A dosing unit has a vertical screw motor that drives a slider up and down. This part fixes the motor and the slider's guide rod to an upright panel.

Datum: the motor's axis at its face; y toward the panel, z up.
- Motor below: 22 pilot, 2 high; M3 threads on a 31 square.
- Guide rod, 6 h6, at (0, 16), parallel to the screw and starting at z 0. It must not loosen.
- Panel face at y 24, with 4.5 holes at x ±8, z 4, screwed from behind.
- The slider's bush, 8 mm across, must stop at z 8 round the rod.
- Thrust along the screw: 120 N rated, 300 N peak, both ways.
- 400 a year.

Rod and screw must stay parallel or the slider jams, so the motor's pilot hole and the rod's hole are machined in the same plate. It is milled from 8 mm aluminium, and its top face is then the slider's lower stop.

The rod's hole is 5.97 mm for a press fit, and the full 8 mm of thickness holds it upright. The plate is 48 mm square, just larger than the motor.

It stands edge-on to the panel with two M4 threads in that edge. The peak 300 N acts 24 mm from the panel, which is 7.2 N m. With the screws 4 mm from the plate's corner, each carries about 900 N. The threads are 9.5 mm deep for that reason and stop short of the pilot hole.

CAD program (build123d, mm):

```python
"""Pipettor plate."""

from math import radians, tan
from build123d import *

DRAFT = 1.5
PIN_PRESS = 0.03
PLATE_T = 8
MOTOR_FIX = [(x, y) for x in (-15.5, 15.5) for y in (-15.5, 15.5)]
PANEL_Y = 168
PIPETTOR_AT = (-195, 144)
PIPETTOR_Z = 66
PIPETTOR_ROD_Y = 16
ADD = Mode.ADD
CUT = Mode.SUBTRACT
CENTRE = [(0, 0)]
PITCH = {3: 0.5, 4: 0.7, 5: 0.8, 6: 1, 8: 1, 12: 1}


def lean(height, angle=DRAFT):
    return height * tan(radians(angle))


def tight(d, by=0.02):
    """The bore of a press fit."""
    return round(d - by, 2)


def outline(*corners):
    """A sketch through corners (u, v) or (u, v, radius)."""
    turn = sum(a[0] * b[1] - a[1] * b[0] for a, b in zip(corners, corners[1:] + corners[:1]))
    with BuildSketch(mode=Mode.PRIVATE) as sketch:
        Polygon(*[c[:2] for c in (corners if turn > 0 else corners[::-1])], align=None)
        for u, v, radius in (c for c in corners if len(c) > 2 and c[2]):
            fillet(sketch.vertices().sort_by_distance((u, v, 0))[0], radius)
    return sketch.sketch


def plane_of(axis, at):
    """Sketches across X lie in (y, z), across Y in (x, z), across Z in (x, y)."""
    return {"X": Plane.YZ.offset(at), "Y": Plane.XZ.offset(-at), "Z": Plane.XY.offset(at)}[axis]


def stood(solid, span, axis):
    """Stands a solid that rises from z = 0 on the span's first plane, rising toward its second."""
    if (span[1] > span[0]) == (axis == "Y"):
        solid = solid.mirror(Plane.XY)
    return plane_of(axis, span[0]) * solid


def pad(sketches, span, axis="Z", mode=ADD, taper=0):
    """Extrudes sketches along an axis from span[0] to span[1], narrowing by the draft."""
    rise = Vector(0, 0, abs(span[1] - span[0]))
    faces = [f for s in (sketches if isinstance(sketches, list) else [sketches]) for f in s.faces()]
    solids = [Solid.extrude_taper(f, rise, taper) if taper else Solid.extrude(f, rise) for f in faces]
    add([stood(s, span, axis) for s in solids], mode=mode)


def spun(profile):
    with BuildPart(mode=Mode.PRIVATE) as body:
        revolve(Plane.XZ * outline(*profile), Axis.Z)
    return body.solid()


def rounds(d, spots, span, axis="Z", mode=ADD, taper=0):
    rise = abs(span[1] - span[0])
    solid = Solid.make_cone(d / 2, d / 2 - lean(rise, taper), rise) if taper else Solid.make_cylinder(d / 2, rise)
    add([stood(Pos(*spot) * solid, span, axis) for spot in spots], mode=mode)


def holes(d, spots, span, axis="Z"):
    rounds(d, spots, span, axis, CUT)


def drilled(d, spots, span, axis="Z"):
    """Blind holes that end in the drill's point."""
    deep = abs(span[1] - span[0])
    tool = spun([(0, 0), (d / 2, 0), (d / 2, deep), (0, deep + 0.3 * d)])
    add([stood(Pos(*spot) * tool, span, axis) for spot in spots], mode=CUT)


def tapped(d, spots, span, axis="Z"):
    """Blind threads; the core hole runs three pitches further."""
    holes(d, spots, span, axis)
    drilled(d - PITCH[d], spots, (span[0], span[1] + 3 * PITCH[d] * (1 if span[1] > span[0] else -1)), axis)


PANEL_FACE = PANEL_Y - PIPETTOR_AT[1]
PLATE_FIX = [(-8, PIPETTOR_Z + 4), (8, PIPETTOR_Z + 4)]

span = (0, PLATE_T)
with BuildPart() as plate:
    pad(outline((-24, -24, 4), (24, -24, 4), (24, PANEL_FACE), (-24, PANEL_FACE)), span)
    holes(22.1, CENTRE, span)
    holes(3.4, MOTOR_FIX, span)
    holes(tight(6, PIN_PRESS), [(0, PIPETTOR_ROD_Y)], span)
    tapped(4, [(x, z - PIPETTOR_Z) for x, z in PLATE_FIX], (PANEL_FACE, PANEL_FACE - 9.5), "Y")

result = plate.part
```
